- Blows cooling air over a small engine from the face of its flywheel. About 0.06 m³/s is wanted at 3,600 rpm.
- Datum: the flywheel's flat face, 166 across; z points away from it. Seen from outside, the shaft turns clockwise.
- The flywheel has a nose 38 across and 3 high, and three holes 6 across and 4.5 deep on a 50 circle.
- A steel cup 66 across, its floor 1.9 thick, is clamped on the nose by the shaft's nut. It has three 6 mm holes in line with the flywheel's and must be kept from turning out of line.
- Air arrives along the axis through an opening 124 across.
- Four bolt tips end at z = 31.2, on a 162 circle. The housing's wall stays outside a radius of 98.
- Air to 40 °C, dust, oil mist.
- 30,000 a year.

A radial fan fits: air comes in at the middle and must leave round the rim. Glass-filled nylon moulds disc, blades and pegs in one shot, with a mould that simply opens along the axis.

The disc is 3 thick, level with the nose, so the cup's floor keeps it down as it lands on the nose. Three pegs, 5.8 at the root, reach 4 into the flywheel and 1.9 up through the cup. They line up all three parts and need no screws; each is cored to avoid a thick lump.

Twenty blades, 2.4 thick, run from a 104 circle, well clear of the cup, almost to the rim. Their tips trail their roots by 12 degrees of turn, and they end at z = 30, short of the bolt tips. The outlet is then π × 0.166 × 0.027 = 0.014 m², and 0.06 m³/s leaves it at 4 m/s, against a rim speed of 31 m/s. Roots are rounded by 1.2.

The part in build123d (millimetres):

```python
"""Flywheel fan."""

import math
from build123d import *

X, Y, Z = "X", "Y", "Z"
GA14 = 1.9
FLYWHEEL_D = 166
FLYWHEEL_NOSE = 38
PEG_PCD = 50


def polar(r, degrees):
    return r * math.cos(math.radians(degrees)), r * math.sin(math.radians(degrees))


def circle_of(pcd, count, start=0):
    return [polar(pcd / 2, start + k * 360 / count) for k in range(count)]


def around(axis, count, start=0):
    """A circular pattern about an axis."""
    return Locations(*[Rot(**{axis: start + k * 360 / count}) for k in range(count)])


def corners(outline):
    """Each corner with its radius and the ways in and out."""
    points = [Vector(*p[:2]) for p in outline]
    for k, p in enumerate(points):
        yield p, (*outline[k], 0)[2], (p - points[k - 1]).normalized(), (points[(k + 1) % len(points)] - p).normalized()


def closed(runs):
    """The face inside single points and three-point arcs, joined by lines."""
    edges = []
    for run, following in zip(runs, [*runs[1:], runs[0]]):
        if len(run) == 3:
            edges.append(Edge.make_three_point_arc(*run))
        if (Vector(run[-1]) - Vector(following[0])).length > 1e-6:
            edges.append(Edge.make_line(run[-1], following[0]))
    return Face(Wire(edges))


def sketch(outline):
    if isinstance(outline, (Face, Sketch)):
        return outline.face()
    runs = []
    for p, r, way_in, way_out in corners(outline):
        half = math.radians(way_in.get_angle(way_out)) / 2
        reach = r * math.tan(half)
        runs.append((p - way_in * reach, p + (way_out - way_in).normalized() * (r / math.cos(half) - r), p + way_out * reach) if r else (p,))
    return closed(runs)


def hull(*circles):
    """The face that a band encloses round circles (u, v, diameter), listed anticlockwise."""
    ways = [math.degrees(math.atan2(b[1] - a[1], b[0] - a[0]) - math.acos((a[2] - b[2]) / 2 / math.dist(a[:2], b[:2])))
            for a, b in zip(circles, [*circles[1:], circles[0]])]
    return closed([[Vector(u, v) + Vector(polar(d / 2, ways[k - 1] + share * ((ways[k] - ways[k - 1]) % 360))) for share in (0, 0.5, 1)]
                   for k, (u, v, d) in enumerate(circles)])


def plane(axis, h):
    return {X: Plane.YZ.offset(h), Y: Plane.XZ.offset(-h), Z: Plane.XY.offset(h)}[axis]


def level(shape, axis, h):
    """The edges that lie wholly at h along the axis."""
    return [e for e in shape.edges() if all(abs(getattr(e @ k, axis) - h) < 1e-3 for k in (0, 0.4, 1))]


def slab(axis, outline, a, b, draft=0, edge=0):
    """An outline extruded from a to b; it narrows by draft toward b, where its rim is rounded by edge."""
    face, way = plane(axis, a) * sketch(outline), Vector(**{axis: b - a}).normalized()
    body = extrude(face if face.normal_at().dot(way) > 0 else -face, abs(b - a), dir=way, taper=draft, mode=Mode.PRIVATE).solid()
    return body.fillet(edge, level(body, axis, b)) if edge else body


def pad(axis, outline, a, b, draft=0, edge=0, mode=Mode.ADD):
    add(slab(axis, outline, a, b, draft, edge), mode=mode)


def pegs(axis, d, a, b, at=((0, 0),), draft=0):
    """Round bodies from a to b, d across at a."""
    length, way = abs(b - a), Vector(**{axis: b - a})
    feet = [Plane(plane(axis, a).from_local_coords(tuple(p)), z_dir=way) for p in at]
    tip = d / 2 - length * math.tan(math.radians(draft))
    return [Solid.make_cone(d / 2, tip, length, foot) if draft else Solid.make_cylinder(d / 2, length, foot) for foot in feet]


def boss(axis, d, a, b, at=((0, 0),), draft=0, mode=Mode.ADD):
    add(pegs(axis, d, a, b, at, draft), mode=mode)


def drill(axis, d, a, b, at=((0, 0),), draft=0):
    boss(axis, d, a, b, at, draft, Mode.SUBTRACT)


def boss_all(bosses, mode=Mode.ADD):
    """A table of bosses, each with the sizes that boss takes."""
    add([peg for sizes in bosses for peg in pegs(*sizes)], mode=mode)


FAN_PEGS = circle_of(PEG_PCD, 3)
FAN_DISC = 3


def impeller(d, eye, bore, blades, height, way):
    """A disc on z = 0 with backswept blades, rounded at their roots; it turns about z with way 1, and against it with -1."""
    with BuildPart() as wheel:
        boss(Z, d, 0, FAN_DISC, draft=2)
        with around(Z, blades):
            pad(Z, hull((eye / 2, 0, 2.4), (*polar(d / 2 - 2.8, -12 * way), 2.4)), FAN_DISC, height, 0.7)
        fillet([e for e in level(wheel.part, Z, FAN_DISC) if e.length < d], 1.2)
        drill(Z, bore + 0.2, FAN_DISC, 0, draft=2)
    return wheel.part


with BuildPart() as part:
    add(impeller(FLYWHEEL_D, 104, FLYWHEEL_NOSE + 0.4, 20, 30, -1))
    boss_all((Z, 5.8, 0, end, FAN_PEGS, 1) for end in (-4, FAN_DISC + GA14))
    drill(Z, 2.6, FAN_DISC + GA14, -2, FAN_PEGS, 1)

result = part.part
```
